- Lifts one corner of a 0.4 kg ducted drone: about 1 N in hover at 18,000 rpm, up to 3 N and 30 mN·m at 31,000 rpm. Seen from above it turns anticlockwise.
- Datum: the top of the motor's neck, on the axis.
- Neck 9 mm across, with a centring pilot 2.8 mm in diameter and 5.1 mm tall.
- Two M1.6 x 6 socket screws, 6 mm apart across the axis; heads 3 mm wide and 1.6 mm high. The neck's threaded holes are 3.3 mm deep and open below.
- The motor's shoulder below is 16 mm across at 2.5 mm down and 18.8 mm at 3.9 mm down.
- The duct's bore is 78 mm, from 2.3 mm below the datum to 7.8 mm above it.
- Outdoor air, grit, 0 to 40 °C.
- 400,000 a year, changed by the user.

Speed sets the material. For an even blade, tension at the root is 1,360 kg/m³ x (3,246 rad/s)² x (0.0377² − 0.0057²) / 2, about 10 MPa. Bending and the blade's sweep add to that, so a spin test must confirm it. PA6-GF30 is stiff enough to keep the tips off the duct, and injection moulding gives the twisted blades in one shot.

Three blades reach about 75.4 mm across, which leaves 1.3 mm to the bore. The chord is widest, about 15 mm, at half radius. Pitch falls from about 31° at 14 mm radius to 15° at the tip. Thickness runs from 3.2 mm at the hub to 0.9 mm, with 0.6 mm edges so that the glass-filled melt reaches them.

The hub is 11.4 mm across and 5.5 mm high. Its screw seats lie 3.3 mm up, which leaves 2.7 mm of thread in the neck and sinks the heads. The bore has 0.05 mm over the pilot.

The clockwise propeller of the other two motors is this one's mirror image, pips and all, and fits the same neck and screws. Swapped by a user, it would push its corner down and tip the drone over at take-off. So each blade has "CCW" on its upper face at half radius, in letters 2 mm high and raised 0.2 mm. All three blades have them, which keeps the propeller in balance.

The letters need their match on the aircraft, or a user still can't tell where each propeller belongs. The upper shell's designer is asked for letters of the same size on top of the duct rims: "CCW" at the front right and rear left, "CW" at the other two. The clockwise propeller's designer is asked for "CW" on its blades, and not a mirrored copy of these letters.

The part in FreeCAD (millimetres):

```python
"""Anticlockwise propeller."""

import math

import FreeCAD as App
import Part
from FreeCAD import Vector

SIDES = (1, -1)
DRAFT = 1.0
CLEAR_16 = 1.8
PILOT_D = 2.8
HUB_D, HUB_H, PROP_SCREW_X, PROP_SEAT = 11.4, 5.5, 3, 3.3
BLADE = (  # radius, leading edge (across, high), trailing edge (across, high), thickness
    (4.2, 2.9, 3.1, -2.9, 1.2, 3.2),
    (7, 4.2, 4.1, -3, -1, 2.3),
    (10, 7.1, 5.1, -3.8, -3.1, 1.6),
    (14, 8.8, 5.1, -4.3, -2.9, 1.4),
    (19, 9.5, 4.8, -4.4, -1.8, 1.3),
    (24, 8.9, 4.5, -4.2, -0.6, 1.2),
    (29, 7.4, 4.2, -4.2, 0.4, 1.1),
    (33, 5.6, 3.9, -4.5, 1.1, 1.0),
    (35.8, 3.9, 3.7, -4.4, 1.6, 0.95),
    (37.6, 1.2, 3.3, -2.9, 2.2, 0.9),
)
BLADE_EDGE, CAMBER = 0.6, 0.05  # thick enough for glass-filled nylon to fill
PIP_D, PIP_AT = 1.3, 0.14  # a pip marks the root of each blade, so far behind its leading edge
LETTER_C = ((1.4, 0), (0.5, 0), (0, 0.5), (0, 1.5), (0.5, 2), (1.4, 2), (1.4, 1.6), (0.65, 1.6), (0.4, 1.35), (0.4, 0.65), (0.65, 0.4), (1.4, 0.4))
LETTER_W = ((0, 2), (0.4, 2), (0.75, 0.7), (1, 1.6), (1.4, 1.6), (1.65, 0.7), (2, 2), (2.4, 2), (1.85, 0), (1.45, 0), (1.2, 0.9), (0.95, 0), (0.55, 0))
MARK = ((16, LETTER_C), (17.8, LETTER_C), (19.6, LETTER_W))  # it tells the propeller from its mirror image: radius at which each letter starts
MARK_Y, MARK_H = 1.5, 0.22  # foot of the letters, and their rise along the axis, which is 0.2 off the slanting face

Z = Vector(0, 0, 1)


def slope(degrees):
    return math.tan(math.radians(degrees))


def polar(radius, degrees):
    return radius * math.cos(math.radians(degrees)), radius * math.sin(math.radians(degrees))


def outline(corners, radii, z, inset=0):
    """A closed outline at height z through anticlockwise corners; radii rounds them in turn, then it shrinks by inset."""
    points = [Vector(x, y, z) for x, y in corners]
    normals = [(points[(i + 1) % len(points)] - p).cross(Z).normalize() for i, p in enumerate(points)]
    arcs = []
    for i, radius in enumerate(radii):
        before, after = normals[i - 1], normals[i]
        middle = before + after
        centre = points[i] - middle * (radius / (1 + before.dot(after)))
        middle.normalize()
        arcs.append([centre + normal * (radius - inset) for normal in (before, middle, after)])
    edges = []
    for i, arc in enumerate(arcs):
        edges.append(Part.Arc(*arc).toShape())
        edges.append(Part.LineSegment(arc[2], arcs[(i + 1) % len(arcs)][0]).toShape())
    return Part.Wire(edges)


def camber_line(row, part):
    """A point of a blade section's middle line, from 0 at the leading edge to 1 at the trailing edge."""
    radius, lead, lead_z, trail, trail_z, _ = row
    return Vector(radius, lead + (trail - lead) * part, lead_z + (trail_z - lead_z) * part + 4 * CAMBER * (lead - trail) * part * (1 - part))


def blade_section(row):
    upright = math.hypot(row[1] - row[3], row[2] - row[4]) / (row[1] - row[3])
    shape = ((0.0, 0), (0.08, 0.55), (0.3, 1), (0.55, 0.9), (0.8, 0.6), (1.0, 0))
    skins = [[camber_line(row, part) + Vector(0, 0, side * upright * (BLADE_EDGE + (row[5] - BLADE_EDGE) * full) / 2) for part, full in shape] for side in SIDES]
    splines = []
    for skin in skins:
        curve = Part.BSplineCurve()
        curve.interpolate(Points=skin, Parameters=[part for part, _ in shape])
        splines.append(curve.toShape())
    return Part.Wire([splines[0], Part.makeLine(skins[0][-1], skins[1][-1]), splines[1], Part.makeLine(skins[1][0], skins[0][0])])


def hand_mark(blade):
    """The letters CCW, which stand on a blade's upper face and follow its twist."""
    raised = blade.translated(Vector(0, 0, MARK_H))
    solids = []
    for x, letter in MARK:
        points = [Vector(x + u, MARK_Y + v, 0) for u, v in letter]
        prism = Part.Face(Part.makePolygon(points + points[:1])).extrude(Vector(0, 0, 8))
        solids += prism.common(raised).Solids
    return solids


def make_anticlockwise_propeller():
    hub = Part.makeCone(HUB_D / 2 - 0.05, HUB_D / 2, HUB_H / 2)
    hub = hub.fuse(Part.makeCone(HUB_D / 2, HUB_D / 2 - 0.05, HUB_H / 2, Vector(0, 0, HUB_H / 2)))
    hub = hub.makeFillet(0.4, [e for e in hub.Edges if e.CenterOfMass.z > HUB_H - 0.01])

    blade = Part.makeLoft([blade_section(row) for row in BLADE], True, False, False, 8)
    pip_h = 1.05
    pip = Part.makeCone(PIP_D / 2, PIP_D / 2 - pip_h * slope(12), pip_h, camber_line(BLADE[2], PIP_AT) + Vector(0, 0, 0.1))
    blade = blade.fuse([pip] + hand_mark(blade))
    propeller = hub.fuse([blade.rotated(Vector(), Z, 120 * k) for k in range(3)])

    holes = [
        Part.makeCylinder((PILOT_D + 0.05) / 2, HUB_H),
        Part.makeCylinder(3.6 / 2, HUB_H - PROP_SEAT, Vector(0, 0, PROP_SEAT)),
    ]
    for side in SIDES:
        holes.append(Part.makeCylinder(3.4 / 2, HUB_H - PROP_SEAT, Vector(side * PROP_SCREW_X, 0, PROP_SEAT)))
        holes.append(Part.makeCylinder(CLEAR_16 / 2, HUB_H, Vector(side * PROP_SCREW_X, 0, 0)))
    bores = holes[0].fuse(holes[1:]).removeSplitter()

    corners = [polar(r, a) for r, a in ((2.8, -24), (4.8, -30), (4.9, 0), (4.8, 30), (2.8, 24))]
    radii = (0.5, 0.6, 4, 0.6, 0.5)
    floor = 1.2
    pocket = Part.makeLoft([outline(corners, radii, HUB_H), outline(corners, radii, floor, (HUB_H - floor) * slope(DRAFT))], True, True)
    return propeller.cut([bores] + [pocket.rotated(Vector(), Z, angle) for angle in (90, 270)])


result = make_anticlockwise_propeller()
Part.show(result)
```
